Between a sill and a header, both 100 mm wide and 1,525 mm apart, stand the two uprights that hold a vacuum chamber's mounting plate. That plate is welded across their fronts, 440 mm high and centred 1,140 mm above the sill, and brings an overturning moment of 2.7 kN m, shared equally. A cable bar joins their inner sides 545 mm above the sill, and a 6 mm plate for water taps laps the front of one by 30 mm, from 80 to 665 mm. All joints are welded, both ends are closed by them, and the finished frame goes through a coating oven. We need 24 a year.

Each upright takes half the moment, about 1.4 kN m, between two supports. The larger share lies below the plate: 1.4 × 1,140 / 1,525 = 1.05 kN m. A 100 × 100 × 5 hollow section has a modulus of about 54,000 mm³, so the stress is 19 MPa, which S235 carries easily. Its width matches sill and header, so the faces lie flush.

Square saw cuts give the length of 1,525 mm. The welds close both ends, so a 5 mm hole halfway up one side lets hot air escape while the last seam is welded and again in the coating oven.

The model, in CadQuery:

```python
"""Wall upright."""

import cadquery as cq

VENT = 5
BEAM_Z = 120
BEAM_H = 200
BEAM_TOP = BEAM_Z + BEAM_H
WALL_W = 100
HEADER_Z = 1845
UPRIGHT_WALL = 5


def section_radius(wall):
    """The outer corner of a hollow section: cold-formed to EN 10219, or from a wall of 6 hot-finished to EN 10210."""
    return (2 if wall < 6 else 1.5) * wall


def box_section(w, h, wall, z0, z1):
    outer = (
        cq.Workplane("XY", origin=(0, 0, z0))
        .rect(w, h)
        .extrude(z1 - z0)
        .edges("|Z")
        .fillet(section_radius(wall))
    )
    inner = (
        cq.Workplane("XY", origin=(0, 0, z0))
        .rect(w - 2 * wall, h - 2 * wall)
        .extrude(z1 - z0)
        .edges("|Z")
        .fillet(section_radius(wall) - wall)
    )
    return outer.cut(inner)


w = WALL_W
h = WALL_W
wall = UPRIGHT_WALL
length = HEADER_Z - BEAM_TOP

vent = cq.Workplane("XZ", origin=(0, 0, length / 2)).circle(VENT / 2).extrude(h)

result = box_section(w, h, wall, 0, length).cut(vent)
```
